- Closes the front of a wing-tip pod on a target drone and parts the air ahead of it. 200 a year, two an aircraft.
- The pod ends in a flat, open face: outside 44 wide × 34 high with 7 mm corner chamfers, inside 41 × 31 with 6.1 mm chamfers. The nose must continue the outside without a step and centre itself in the opening.
- Flight at 150 m/s, 13.8 kPa of dynamic pressure.
- The pod may touch the ground as the aircraft settles after landing.
- Outdoors, skin up to 70 °C. Weight at the wing tip is unwelcome.

Air presses on the 1,400 mm² front with only 13.8 kPa, or 19 N, so ground contact and weight matter more than strength. PA12 is tough enough to take a scrape, and at 200 a year printing it from powder needs no tool.

The outside keeps the pod's eight-sided section and tapers straight over 89 mm to a blunt end about 2 mm across. A sharp point would chip on the ground.

Behind the joint, a plug 12 mm long enters the pod with 0.15 mm a side. It centres the nose and gives adhesive a long overlap.

The inside is hollow to within 16 mm of the tip, with walls of roughly 2 to 3 mm, and 3.4 to 4.5 mm right at the joint, which saves weight. The cavity is open through the plug, so loose powder falls out.

The model, in build123d:

```python
"""Pod nose. y runs forward from the aircraft's tail tip, so the pod's open face lies at y = 885; x and z start at the pod's middle."""

from build123d import *

POD_JOINT = 885
POD_NOSE = 974
POD_W, POD_H, POD_CHAMFER, POD_WALL, POD_PLUG = 44, 34, 7, 1.5, 12


def pod_section(y, share=1, inset=0):
    w, h, c = POD_W / 2 - inset, POD_H / 2 - inset, POD_CHAMFER - 0.6 * inset
    corners = [(w, c - h), (w, h - c), (w - c, h), (c - w, h), (-w, h - c), (-w, c - h), (c - w, -h), (w - c, -h)]
    return Face(Wire.make_polygon([(x * share, y, z * share) for x, z in corners]))


with BuildPart() as part:
    loft([pod_section(POD_JOINT), pod_section(POD_NOSE, 0.05)], ruled=True)
    extrude(pod_section(POD_JOINT, inset=POD_WALL + 0.15), POD_PLUG, dir=(0, -1, 0))
    loft([pod_section(POD_JOINT - POD_PLUG, 0.8), pod_section(POD_JOINT + 6, 0.8), pod_section(POD_NOSE - 16, 0.1)], ruled=True, mode=Mode.SUBTRACT)

result = part.part
```
